- Job: stiffen the corner between an upright square tube and its base plate, at the foot of an overhead gantry.
- Datum: the corner line where the tube's side meets the plate's top.
- The 20 mm base plate reaches 55 mm out from this line. The tube's side rises well beyond any height needed.
- A levelling screw stands 20 mm out from the tube's face, near the gusset. It carries up to about 25 kN when the gantry's carriage hits an end stop.
- Room along the tube: the nearest screw's nut begins about 30 mm from the gusset's middle plane.
- Tube and plate are weldable structural steel, painted after joining.
- Indoors, with coolant mist and chips.
- 240 a year.

The gusset carries a screw's 25 kN from the plate's edge into the tube's side. A triangle of S235 plate does this. Laser cutting needs no tool, and the flat blank is ready to weld.

It runs 45 mm along the 55 mm ledge, which leaves 10 mm at the plate's edge. It rises 100 mm up the tube. At the screw's line, 20 mm out, it is still about 79 mm high, so shear in 10 mm plate is only 25,000 / (79 x 10) = 32 MPa. The thickness suits a fillet weld on each side more than it serves strength.

Both tips end in blunt 12 mm edges, so that the weld can go round them without melting a sharp point. The outer tip sets the run: at 52 mm only 3 mm of plate would be left beyond it, too narrow for a 5 mm fillet. The 10 mm left now is enough. The inner corner is square. The tube's own weld must therefore stop there or be ground flat.

The part in FreeCAD (millimetres):

```python
"""Foot gusset, drawn lying on its side: x runs out along the base plate, y up the tube, and the corner line is the z axis."""

import FreeCAD as App
import Part
from FreeCAD import Vector

RIB_T, NOSE = 10, 12
FOOT_GUSSET = (45, 100)  # leaves 10 of the plate's 55 ledge for the weld round the tip
Z = Vector(0, 0, 1)


def profile(corners, t):
    """A plate on z = 0 with a straight-sided outline."""
    points = [Vector(x, y, 0) for x, y in corners]
    outline = Part.makePolygon(points + points[:1])
    return Part.Face(outline).extrude(Z * t)


def gusset(run, rise):
    return profile([(0, 0), (run, 0), (run, NOSE), (NOSE, rise), (0, rise)], RIB_T)


result = gusset(*FOOT_GUSSET)
Part.show(result)
```
